Needed: 100,000 lower hulls a year for a small folding quadcopter. Each carries the rear arm hinges, a video module and a downward camera, under a sliding battery.

Datum: x from the centreline, y aft, z up from the front soles; mm.
- Meets the chassis at z = 24, 43.2 wide, y −27.8 to 57.4. Its bosses end at z = 20.4: 3.5 diameter at (±27.5, 31), 3.0 at (±15.5, −21.5), for 1.4 x 5 screws.
- Arm eyes turn about the first pair: bore 6.05, height 7.2, underside z = 16.6. They swing 116° forward from 24.5° aft of sideways. A sprung bump rides at radius 5.45. Landing: 12 N, 84 out.
- Module 22 x 30, underside centre (0, 14, 17.7), holes (8, 26), (−8, 4.5). Camera 8 x 8 at (0, −12).
- Battery 36.8 wide, underside z = 21.6, with a key 1.2 x 1.1 at x = −8.
- Motor leads run beneath the battery; a 4.8 flex enters in front.
- Screwdriver access to (±15.3, 51.5). The module needs air.
- Ground: z = 8 below the tail.

Hinges, rails and mounts all face upward, so a single ABS moulding with 1.1 mm walls can carry them. The underside lies at z = 13, clear of the ground.

Each arm turns on a hollow 5.8 mm post, which takes the chassis boss in its top and the screw from below. The hinge floor is 2 mm thick, because the landing moment of 12 N x 84 mm = 1.0 N·m presses the eye's inner edge on it. The pocket's walls stop the arm at both ends. Two dimples lie 2.6° past those stops, so the bump rests on a flank and keeps pushing the arm home.

Two rails carry the battery at z = 21.6 and ramp down to the sill, where a notch passes the key. Hooks on the rails hold the motor leads; slots in the floor below let the mould form them without slides. Two posts take the module, and a square pocket the camera. Rows of slots admit air, and two 4.4 mm holes pass the screwdriver.

The part in build123d (millimetres):

```python
"""Belly shell."""

from functools import cache
from math import cos, hypot, radians, sin, tan
from build123d import *

WALL, THIN, DRAFT, BORE_DRAFT, SHUT_DRAFT = 1.1, 1.0, 1.0, 0.6, 3.0  # walls and drafts
RIB = 1.4
PILOT_D = 1.1
CLEAR_D = 1.7
HEAD_ROOM_D = 3.1
BOSS_D = 3.0
SOCKET_PLAY = 0.3
SOCKET_DEEP = 3.6
WELL_D = 5.2
WEB = 1.0
LEAD_IN = 0.3
BELLY_Z, LOW_SEAM, DECK_Z, TOP_SEAM = 13, 24, 36.6, 46
HALF_W = 21.2
TAIL_Y = 57
TAIL_R = 4
BREAST_Y = -28
BREAST_R = 8
BELLY_R = 3
FLARE = (TOP_SEAM - LOW_SEAM) * tan(radians(DRAFT))  # what the flanks widen from seam to seam
LOBE = [(20, 26, 0), (28, 26, 5), (34.2, 30.5, 5), (33.4, 47, 5), (26, 53.5, 5), (20, 55, 0)]
TAIL_POST = (15.3, 51.5)
BREAST_POST = (15.5, -21.5)
ACCESS_D = 4.4
BELLY_VENT_XS, BELLY_VENT_YS, BELLY_VENT = (-6, -2, 2, 6), (4, 12, 20, 28, 36, 44), (5.5, 2)
PIVOT_X, PIVOT_Y, SWEEP_DEG, FOLD_DEG = 27.5, 31, 24.5, 116  # fold angle
BEAM_Y = -8.4
BEAM_W = 10.6
BEAM_OUT = BEAM_Y - BEAM_W / 2
EYE_H = 7.2
END_PLAY = 0.2
FLOOR_T = 2
JOURNAL_D = 5.8
JOURNAL_BOSS_D = 3.5
NOTCH_Y = PIVOT_Y + 6
NOTCH_W = 5
BUMP_R = 5.45
BUMP_DEG = -82
DIMPLE_D = 2.1
DIMPLE_DEEP = 0.85
DIMPLE_PAST_DEG = 2.6
FRONT_EYE_Z, REAR_EYE_Z = TOP_SEAM - END_PLAY - EYE_H, LOW_SEAM - END_PLAY - EYE_H
REAR_FLOOR = [(20, 24.3, 0), (30.4, 25, 4), (34.3, 29.4, 4)] + LOBE[3:]
BUTTRESS = [(19.5, 44.9), (28.7, 49.1, 0.4), (25.4, 52.2, 2), (19.5, 53.5)]  # the hollow behind a rear arm's stop
TILT_Z = 17.7
LENS_HOLE = 5.3
CAMERA_W = 8
RIBBON_W = 4.8  # 15-way camera flex
VIDEO_AT = (0, 14, 17.7)
VIDEO_HOLES = ((8, 12), (-8, -9.5))
DOWN_CAMERA_Y = -12
PACK_HALF_W = 18.4
PACK_ZS = (21.6, 36.4)
PACK_PLAY = 0.2
RAIL_X, RAIL_FRONT, RAIL_RAMP = 11.9, -6, (46, 52)  # the rails run down to the sill
PACK_KEY = (-8, 1.2, 10, 1.1)  # x, width, length, height: it passes a notch in the sill, and stops an upturned pack at the mouth
HOOK_YS, HOOK_X, HOOK_Z = (-4, 14, 31, 43), 18.4, 20.4  # hooks on the rails keep the rear leads under the pack: tip, underside


def outline(corners, inset=0.0):
    """A flat face through corners (x, y, radius), drawn in by inset."""
    spots = [Vector(c[0], c[1]) for c in corners]
    radii = [c[2] if len(c) > 2 else 0 for c in corners]
    if sum(a.cross(b).Z for a, b in zip(spots, spots[1:] + spots[:1])) < 0:
        spots, radii = spots[::-1], radii[::-1]
    bends = []
    for before, spot, after, r in zip(spots[-1:] + spots, spots, spots[1:] + spots[:1], radii):
        u, v = (spot - before).normalized(), (after - spot).normalized()
        turn, half = 1 if u.cross(v).Z > 0 else -1, radians(u.get_angle(v)) / 2
        inward = Vector(-u.Y - v.Y, u.X + v.X).normalized()
        spot += inward * (inset / cos(half))
        r = r and max(r - turn * inset, 0.3)
        bends.append((spot - u * (r * tan(half)), spot + inward * (turn * r * (1 / cos(half) - 1)), spot + v * (r * tan(half)), r))
    edges = []
    for (start, middle, end, r), following in zip(bends, bends[1:] + bends[:1]):
        edges += [Edge.make_three_point_arc(start, middle, end)] if r else []
        edges.append(Edge.make_line(end, following[0]))
    return Face(Wire(edges))


def flipped(corners):
    return [(-c[0], *c[1:]) for c in corners]


def both_sides(half):
    """The whole outline from its left half."""
    return half + [c for c in flipped(half)[::-1] if c[0]]


def pairs(x, y):
    return [(x, y), (-x, y)]


def oblong(x, y, wide, long, r=0.0):
    return [(x + i * wide / 2, y + j * long / 2, r) for i, j in ((1, -1), (1, 1), (-1, 1), (-1, -1))]


def slot(x, y, wide, long):
    return oblong(x, y, wide, long, min(wide, long) / 2 - 0.05)


def polar(r, degrees, x=0.0, y=0.0):
    return x + r * cos(radians(degrees)), y + r * sin(radians(degrees))


def prism(corners, z0, z1, draft=DRAFT, inset=0.0):
    """A drafted block: its outline stands at z0, and it narrows toward z1."""
    with BuildPart() as block:
        with BuildSketch():
            add(outline(corners, inset))
        extrude(amount=abs(z1 - z0), taper=draft)
    return (block.solid() if z1 > z0 else block.solid().mirror(Plane.XY)).moved(Pos(0, 0, z0))


def peg(x, y, d, z0, z1, draft=BORE_DRAFT):
    """A round pin or bore: d at z0, narrowing toward z1."""
    plane, high = Plane((x, y, z0), z_dir=(0, 0, z1 - z0)), abs(z1 - z0)
    return Solid.make_cone(d / 2, d / 2 - high * tan(radians(draft)), high, plane) if draft else Solid.make_cylinder(d / 2, high, plane)


def slope_y(line, inset=0.0):
    """The plane through two (y, z) points, facing up, lowered by inset."""
    (y0, z0), (y1, z1) = sorted(line)
    return Plane((0, y0, z0), x_dir=(1, 0, 0), z_dir=(0, z0 - z1, y1 - y0)).offset(-inset)


def along_y(corners, y0, y1, draft=0.0, inset=0.0):
    """A block from an outline in (x, z), from y0 to y1."""
    return prism(corners, -y0, -y1, draft, inset).moved(Rot(90, 0, 0))


def cut(*tools):
    add(list(tools), mode=Mode.SUBTRACT)


def screw_well(x, y, outside, seat, top, d=WELL_D, mate=BOSS_D):
    """A tube from the outer face to top; the screw's head bears at seat, and the mate's boss drops in above the web."""
    add(peg(x, y, d + 2 * max(top - outside - EYE_H - FLOOR_T, 0) * tan(radians(BORE_DRAFT)) + 0.05, outside + 0.5, top))
    cut(peg(x, y, HEAD_ROOM_D + 2 * (seat - outside) * tan(radians(BORE_DRAFT)), outside - 0.5, seat), peg(x, y, CLEAR_D, seat - 1, seat + WEB + 1, 0))
    if top > seat + WEB + 0.1:
        cut(peg(x, y, mate + SOCKET_PLAY, top + 0.1, seat + WEB), peg(x, y, mate + SOCKET_PLAY + 2 * LEAD_IN, top, top - 2 * LEAD_IN, 45))


def boss(x, y, face, root, d=BOSS_D):
    return peg(x, y, d + 2 * abs(root - face) * tan(radians(BORE_DRAFT)), root, face)


def seat_of(seam):
    """Where the head bears on a screw that draws two shells together at a seam."""
    return seam - SOCKET_DEEP - WEB


CORNERS = {"front left": (1, -1), "front right": (-1, -1), "rear left": (1, 1), "rear right": (-1, 1)}


def hand_of(corner):
    """1 where the arm folds anticlockwise seen from above; its rotor then turns clockwise."""
    return -CORNERS[corner][0] * CORNERS[corner][1]


def arm_place(corner):
    sx, sy = CORNERS[corner]
    return Pos(sx * PIVOT_X, sy * PIVOT_Y, REAR_EYE_Z if sy > 0 else FRONT_EYE_Z) * Rot(0, 0, 90 - sx * (90 - sy * SWEEP_DEG))


def on_arm(corner, x, y, z=0.0, folded=0.0):
    """A point of an arm, in the craft's frame."""
    return (arm_place(corner) * Rot(0, 0, hand_of(corner) * folded) * Pos(x, hand_of(corner) * y, z)).position


def hinge_pocket(corner):
    """The room in which an arm's root swings: its two walls are the arm's stops."""
    sx, sy = CORNERS[corner]
    flank = HALF_W + 0.13
    far, near = on_arm(corner, 30, BEAM_OUT - 0.03), on_arm(corner, 0, BEAM_OUT - 0.03)
    heel = near + (far - near) * ((sx * flank - near.X) / (far.X - near.X))
    corners = [(heel.X, heel.Y), (far.X, far.Y), (far.X, sy * 22), (sx * flank, sy * 22)]
    floor = arm_place(corner).position.Z
    return prism(corners, floor + 8, floor, SHUT_DRAFT, -8 * tan(radians(SHUT_DRAFT)))


def hinge_seat(corner):
    """The journal of a fold, two dimples for the detent, and the notch for the motor's leads."""
    (sx, sy), floor = CORNERS[corner], arm_place(corner).position.Z
    screw_well(sx * PIVOT_X, sy * PIVOT_Y, floor - FLOOR_T, seat_of(floor + EYE_H + END_PLAY), floor + EYE_H, JOURNAL_D, JOURNAL_BOSS_D)
    for folded in (-DIMPLE_PAST_DEG, FOLD_DEG + DIMPLE_PAST_DEG):
        spot = on_arm(corner, *polar(BUMP_R, BUMP_DEG), folded=folded)
        cut(peg(spot.X, spot.Y, DIMPLE_D, floor, floor - DIMPLE_DEEP, 45))
    cut(lead_notch(corner))


def lead_notch(corner):
    (sx, sy), floor = CORNERS[corner], arm_place(corner).position.Z
    return prism(oblong(sx * HALF_W, sy * NOTCH_Y, 4, NOTCH_W), floor + 8, floor + 1.5, SHUT_DRAFT)


def hull_plan():
    """Chassis and belly at the low seam."""
    return both_sides([(HALF_W + FLARE, BREAST_Y + 0.2, BREAST_R - 0.4), (HALF_W + FLARE, TAIL_Y + FLARE, TAIL_R + FLARE)])


def bay_mouth(lean):
    half, sill = PACK_HALF_W + PACK_PLAY, PACK_ZS[0] - PACK_PLAY
    return along_y(both_sides([(half + (DECK_Z - sill) * tan(radians(lean)), sill), (half, DECK_Z)]), TAIL_Y - 5, TAIL_Y + 20)


@cache
def tub(inset):
    with BuildPart() as part:
        add(prism(hull_plan(), LOW_SEAM, BELLY_Z + inset, inset=inset))
        fillet(part.faces().sort_by(Axis.Z)[0].edges(), BELLY_R - inset)
    return part.part


def under_lobe(side):
    return REAR_FLOOR if side > 0 else flipped(REAR_FLOOR)


def camera_notch():
    return prism(oblong(0, BREAST_Y - 5, RIBBON_W + 3, 14), LOW_SEAM + 1, TILT_Z - 1.5, SHUT_DRAFT)


def key_notch():
    return prism(oblong(PACK_KEY[0], TAIL_Y + 5, PACK_KEY[1] + 1.2, 13), PACK_ZS[0], PACK_ZS[0] - PACK_KEY[3] - 0.3, SHUT_DRAFT)


def hook_slots():
    """The slots in the belly's floor through which the hooks are formed."""
    root, spread = RAIL_X + 1.2, (HOOK_Z - BELLY_Z + 0.5) * tan(radians(SHUT_DRAFT))
    return [prism(oblong(x, y, HOOK_X + 0.05 - root, RIB + 0.1), BELLY_Z - 0.5, HOOK_Z, SHUT_DRAFT, -spread) for level in HOOK_YS for x, y in pairs((root + HOOK_X + 0.05) / 2, level)]


def pack_rails():
    """The battery rides on them from the sill on, and the rear leads run outboard of them, under their hooks."""
    sill, low = PACK_ZS[0] - PACK_PLAY, BELLY_Z + WALL - 0.1
    with BuildPart() as part:
        add([prism(oblong(x, y, WALL, TAIL_Y - 0.4 - RAIL_FRONT), low, PACK_ZS[0], BORE_DRAFT) for x, y in pairs(RAIL_X, (TAIL_Y - 0.4 + RAIL_FRONT) / 2)])
        split(bisect_by=slope_y(((RAIL_RAMP[0], PACK_ZS[0]), (RAIL_RAMP[1], sill - 0.05))), keep=Keep.BOTTOM)
        add([prism(oblong(x, y, HOOK_X - RAIL_X + 0.1, RIB + 0.1), low, sill, BORE_DRAFT) for level in HOOK_YS for x, y in pairs((HOOK_X + RAIL_X) / 2, level)])
        add(tub(WALL / 2), mode=Mode.INTERSECT)
    return part.part


def belly_holes():
    """Vents, the downward lens and the screwdriver's way to the tail screws."""
    low, high = BELLY_Z - 1, BELLY_Z + WALL + 0.1
    return ([prism(slot(x, y, *BELLY_VENT[::-1]), low, high, 0) for x in BELLY_VENT_XS for y in BELLY_VENT_YS if all(hypot(x - u, y - VIDEO_AT[1] - v) > 4 for u, v in VIDEO_HOLES)]
            + [peg(0, DOWN_CAMERA_Y, LENS_HOLE, low, high, 0)] + [peg(x, y, ACCESS_D, low, high, 0) for x, y in pairs(*TAIL_POST)])


floor, inside = REAR_EYE_Z, BELLY_Z + WALL
with BuildPart() as part:
    add(tub(0))
    add([prism(under_lobe(side), LOW_SEAM, floor - FLOOR_T, inset=0.1) for side in (1, -1)])
    cut(tub(WALL))
    cut(*[prism(shape, LOW_SEAM, floor) for shape in (BUTTRESS, flipped(BUTTRESS))])
    for corner in ("rear left", "rear right"):
        add(prism(oblong(CORNERS[corner][0] * (HALF_W - 0.6), PIVOT_Y + 1.5, 1.8, 23), BELLY_Z, LOW_SEAM, BORE_DRAFT) & tub(WALL / 2))
        cut(hinge_pocket(corner))
        hinge_seat(corner)
    for x, y in pairs(*BREAST_POST):
        screw_well(x, y, BELLY_Z, seat_of(LOW_SEAM), LOW_SEAM - 0.2)
    add(pack_rails())
    # posts for the video module, a pocket for the downward camera
    for x, y in VIDEO_HOLES:
        add(boss(x, VIDEO_AT[1] + y, VIDEO_AT[2], inside - 0.1))
        cut(peg(x, VIDEO_AT[1] + y, PILOT_D, BELLY_Z - 1, VIDEO_AT[2] + 1, 0))
    pocket = oblong(0, DOWN_CAMERA_Y, CAMERA_W + 0.2, CAMERA_W + 0.2)
    add(prism(pocket, inside - 0.1, inside + 2.9, 0, -THIN))
    cut(prism(pocket, inside, inside + 3, 0))
    cut(bay_mouth(0), key_notch(), camera_notch(), *hook_slots(), *belly_holes())

result = part.part
```
